The painted side skin of a patrol robot hangs on its steel frame by its upper band, there without visible screws. Posts inside the skin bridge the gap and take the screws from the frame's side.

- Skin: ASA, 3.2 mm thick, with a flat seat at least 34 mm across behind each post.
- Distance from the skin's inner face to the frame's outer face: 33.8 mm.
- Frame: 2.5 mm sheet with a 9 mm hole in line with the post.
- Screw: M6 × 20 from inside the frame, with a 3 mm sealing washer under its head.
- The skin grows in the sun, and the post slides up to 1.5 mm on the frame.
- Load: a 200 N outward pull on one post.
- Nothing may show or pass through the outside of the skin there.
- Yearly need: 960.

Since nothing may show outside, the post has to be bonded to the skin. ABS joins ASA with solvent, so the joint becomes plastic welded to plastic and needs no insert or adhesive film. A post of 20 mm rod offers 314 mm², and 200 N loads that with 0.6 MPa.

The length is the gap itself, 33.8 mm. The end that meets the frame has a 1 mm chamfer, which leaves an 18 mm face around the 9 mm hole, still a full ring when the post has slid.

The screw reaches 20 − 3 − 2.5 = 14.5 mm into the post. I tap M6 for 18 mm, so it never bottoms, and a long thread makes up for soft plastic. The drill runs 3 mm deeper and leaves almost 13 mm solid toward the skin. Sawn rod, turned and tapped, needs no mould.

The part in build123d (millimetres):

```python
"""Waist post."""

import math
from build123d import *

SHELL = 3.2
WAIST_Y = 267
FRAME_Y = 230
POST_D = 20
PITCH = {2.2: 0.8, 2.9: 1.1, 3: 0.5, 4: 0.7, 5: 0.8, 6: 1, 8: 1.25, 10: 1.5}


def outline(corners, plane=Plane.XY):
    """The face within corners (u, v) or (u, v, radius)."""
    points, runs = [Vector(*c[:2]) for c in corners], []
    for k, (point, corner) in enumerate(zip(points, corners)):
        a, b = (points[k - 1] - point).normalized(), (points[(k + 1) % len(points)] - point).normalized()
        r, half = corner[2] if len(corner) > 2 else 0, math.radians(a.get_angle(b) / 2)
        runs.append([point + a * r / math.tan(half), point + (a + b).normalized() * (r / math.sin(half) - r), point + b * r / math.tan(half)] if r else [point])
    edges = []
    for before, run in zip(runs[-1:] + runs, runs):
        if (run[0] - before[-1]).length > 1e-6:
            edges.append(Edge.make_line(before[-1], run[0]))
        if len(run) > 1:
            edges.append(Edge.make_three_point_arc(*run))
    return plane * Face(Wire(edges))


def turn(profile, mode=Mode.ADD):
    """Revolves the half section (radius, z[, corner radius]) about Z."""
    revolve(outline(profile, Plane.XZ), Axis.Z, mode=mode)


def rod(d, z0, z1, at=((0, 0),), plane=Plane.XY, mode=Mode.ADD):
    """Round bosses from z0 to z1 on a plane."""
    with Locations(*[plane * Pos(u, v, (z0 + z1) / 2) for u, v in at]):
        Cylinder(d / 2, abs(z1 - z0), mode=mode)


def bore(d, z0, z1, at=((0, 0),), plane=Plane.XY):
    rod(d, z0, z1, at, plane, Mode.SUBTRACT)


def tapped(d, z, deep, at=((0, 0),), plane=Plane.XY):
    """Blind threads from z, deep long (downward if negative), drilled three pitches further."""
    bore(d, z, z + deep, at, plane)
    bore(d - PITCH[d], z, z + deep + math.copysign(3 * PITCH[d], deep), at, plane)


WAIST_POST_L = WAIST_Y - SHELL - FRAME_Y
POST_THREAD = 18


def post_profile(length):
    return [(0, 0), (POST_D / 2, 0), (POST_D / 2, length - 1), (POST_D / 2 - 1, length), (0, length)]


length = WAIST_POST_L

with BuildPart() as post:
    turn(post_profile(length))
    tapped(6, length, -POST_THREAD)

result = post.part
```
